- End block for the travel of a C that slides through a carriage on an X-ray stand. At each end of travel, two of them meet two polyurethane buffers.
- It stands in a curved recess on the C's side. z = 0 is the recess floor; the C's side face is at z = 25.
- The recess is 47 mm wide. Two steel running wires narrow it to 41 mm between z = 11 and 19.
- Buffer: 20 mm across, centred at z = 15, moving along the recess.
- Force: 1.2 kN on each block with the drive at its peak.
- The aluminium wall below is 10 mm thick, and no screw may stick out behind it.
- In plain view, and wiped daily with disinfectant. 1,200 a year.

Acetal stands up to wiping, needs no paint that a buffer could chip, and can't scratch the wires beside it. At four a stand the block is simple enough to mill from plate.

Width comes from the wires: 39 mm leaves about 1 mm on each side of the 41 mm gap. At 25 mm high the block ends flush with the C's side, and the buffer's whole face, z = 5 to 25, lands on it. A length of 49 mm gives it a broad foot against tipping. The corners have a 4 mm radius for cleaning.

Two M6 screws, 24 mm apart, hold it. Each takes 0.6 kN, which presses the plastic with about 600 / (6 x 10.4) = 10 MPa. Their heads sit on washers in 13 mm counterbores, 10.4 mm above the floor, so they stay well below the top, and M6 x 20 screws reach 8 mm into the wall. Left open, each counterbore would be a well 7 mm deep over the head, whose top is at z = 18, and no cloth wipes that clean. So each is shut with a plug turned from the same acetal, 6 mm high and 0.1 mm wider than the hole. It is pressed in flush with the top once the screw is tight, and ends 1 mm above the head. A common hole plug won't do, as its rim stands proud. To reach a screw again, the plug is drilled and drawn out, and a new one pressed in.

CAD program (build123d, mm):

```python
"""End stop. Block in the recess that meets a buffer of the carriage; it passes between the wires."""

import math
from build123d import *

C_MID = 970
C_HALF = 85
C_WEB = 60
STOP_SPAN = 3
STOP_SEAT = 12
WASHER_T = 1.6
CLEARANCE = {3: 3.4, 4: 4.5, 5: 5.5, 6: 6.6, 8: 9, 10: 11, 12: 13.5}
DOWN = (Align.CENTER, Align.CENTER, Align.MAX)


def drill(seats, d, depth, start=0):
    """Holes from start to depth under each seat, in the part that is being built."""
    with Locations(*(s * Pos(0, 0, -start) for s in seats)):
        Cylinder(d / 2, depth - start, align=DOWN, mode=Mode.SUBTRACT)


with BuildPart() as stop:
    with BuildSketch():
        RectangleRounded(math.radians(STOP_SPAN) * C_MID - 2, 39, 4)
    extrude(amount=C_HALF - C_WEB)
    seats = [Pos(k * 12, 0, STOP_SEAT - WASHER_T) for k in (-1, 1)]
    drill(seats, CLEARANCE[6], STOP_SEAT)
    drill(seats, 13, 0, -20)  # each is shut with an acetal plug, 6 high, pressed in flush over the screw's head

result = stop.part
```
